- Drives a servo's output gear at 2.5 : 1. Datum: the output gear's lower face, z up.
- Output gear: 30 teeth, module 0.4, 20°, profile shift −0.4, axis 8.4 mm away, z 0 to 2.4.
- Driven by a steel wheel, 1.5 mm thick, at z 2.7 to 4.2. The wheel's hole can follow this part's shape, up to 6 mm across.
- Turns on a fixed 1.5 mm hardened pin, which is pushed down through it from above.
- Another gear on the pin ends at z −0.05; a bush face lies at z 4.35.
- At stall it passes 0.30 N m, about 124 N at the teeth; 255 rpm running free. Greased.
- The shop cannot grind a bore under 3 mm.
- 20,000 a year.

Twelve teeth give the ratio. Cut plain, so few would be undercut, and this is the most heavily loaded pinion in the train. A shift of +0.4 thickens the roots and matches the output gear's −0.4, so the centres stay at 8.4 mm. The steel is 16MnCr5, hobbed and then case-hardened.

The pinion is 4.2 mm long. Over the top 1.5 mm its teeth are turned down to 5.0 mm and enter a matching hole in the wheel. Torque then passes through twelve flanks, each about 0.3 mm deep, with roughly 25 MPa. A smooth press on a ring this small could slip.

The 1.51 mm bore cannot be ground afterwards, so it is reamed before hardening, with 0.01 mm of play. Its 0.3 mm lead-in is at the wheel's end, where the pin enters. Under the tooth roots, 1.3 mm of steel remains.

CAD program (FreeCAD, mm):

```python
"""Third pinion. Origin: the wheel's end, at the brief's z 4.2; z runs down from there, toward the output gear's lower face."""

import FreeCAD as App
import Part
from FreeCAD import Vector
from math import acos, cos, degrees, pi, radians, sin, tan

SEAM = 16.5
LEAD_IN = 0.3
LAST_MODULE = 0.4
LAST_PINION_TEETH = 12
LAST_SHIFT = 0.4
PRESSURE_ANGLE, BACKLASH = 20, 0.01  # off each tooth of the pinions
LAST_PINION_D = LAST_MODULE * (LAST_PINION_TEETH + 2 + 2 * LAST_SHIFT)
LAST_STUB_D = 5.0
STUB_CHAMFER = 0.1
GAP = 0.2
WHEEL_GAP = 0.3
FIRST_T, SECOND_T, THIRD_T, OUTPUT_T = 0.6, 0.8, 1.5, 2.4
FIRST_Z = SEAM + GAP
SECOND_Z = FIRST_Z + FIRST_T + WHEEL_GAP
OUTPUT_Z = SECOND_Z + SECOND_T + WHEEL_GAP
THIRD_Z = OUTPUT_Z + OUTPUT_T + WHEEL_GAP
TRAIN_TOP = THIRD_Z + THIRD_T
THIRD_PINION_L = TRAIN_TOP - OUTPUT_Z
CENTRE_PIN_D = 1.5
PIN_PLAY = 0.01  # the pinions' bores are too small to grind: reamed before the quench, which moves them by 0.002


def polar(r, angle):
    return Vector(r * cos(radians(angle)), r * sin(radians(angle)), 0)


def seat(d, length, lead=LEAD_IN):
    """A bore on the z axis, with a lead-in at its mouth."""
    mouth = Part.makeCone(d / 2 + lead, d / 2, lead)
    return mouth.fuse(Part.makeCylinder(d / 2, length - lead, Vector(0, 0, lead)))


def gear_outline(module, teeth, shift, tip_d, backlash=BACKLASH):
    """Involute spur teeth, the first of them on +x."""
    alpha, pitch_r = radians(PRESSURE_ANGLE), module * teeth / 2
    base_r, tip_r = pitch_r * cos(alpha), tip_d / 2
    root_r = pitch_r - module * (1.25 - shift)
    foot_r = max(base_r, root_r)
    thickness = module * (pi / 2 + 2 * shift * tan(alpha)) - backlash

    def half_angle(r):
        roll = acos(min(1, base_r / r))
        return degrees(thickness / (2 * pitch_r) + tan(alpha) - alpha - tan(roll) + roll)

    radii, pitch = (foot_r, (foot_r + tip_r) / 2, tip_r), 360 / teeth
    rising = [polar(r, -half_angle(r)) for r in radii]
    falling = [polar(r, half_angle(r)) for r in reversed(radii)]
    start, end = half_angle(foot_r), pitch - half_angle(foot_r)
    root = [Part.Arc(polar(root_r, start), polar(root_r, pitch / 2), polar(root_r, end))]
    if foot_r > root_r:
        down = Part.LineSegment(polar(foot_r, start), polar(root_r, start))
        up = Part.LineSegment(polar(root_r, end), polar(foot_r, end))
        root = [down] + root + [up]
    tooth = [
        Part.Arc(*rising),
        Part.Arc(rising[-1], Vector(tip_r, 0, 0), falling[0]),
        Part.Arc(*falling),
    ] + root
    edges = [
        curve.toShape().rotated(Vector(0, 0, 0), Vector(0, 0, 1), k * pitch)
        for k in range(teeth)
        for curve in tooth
    ]
    return Part.Face(Part.Wire(edges))


def last_pinion_outline(tip_d=LAST_PINION_D):
    return gear_outline(LAST_MODULE, LAST_PINION_TEETH, LAST_SHIFT, tip_d)


stub_d = LAST_STUB_D
stub_l = THIRD_T
length = THIRD_PINION_L
bore = seat(CENTRE_PIN_D + PIN_PLAY, length)

stub = last_pinion_outline(stub_d).extrude(Vector(0, 0, stub_l))
stub = stub.common(Part.makeCone(stub_d / 2 - STUB_CHAMFER, stub_d / 2 - STUB_CHAMFER + stub_l, stub_l))
teeth = last_pinion_outline().extrude(Vector(0, 0, length - stub_l))
teeth.translate(Vector(0, 0, stub_l))
pinion = stub.fuse(teeth).removeSplitter()
pinion = pinion.cut(bore)

result = pinion
Part.show(result)
```
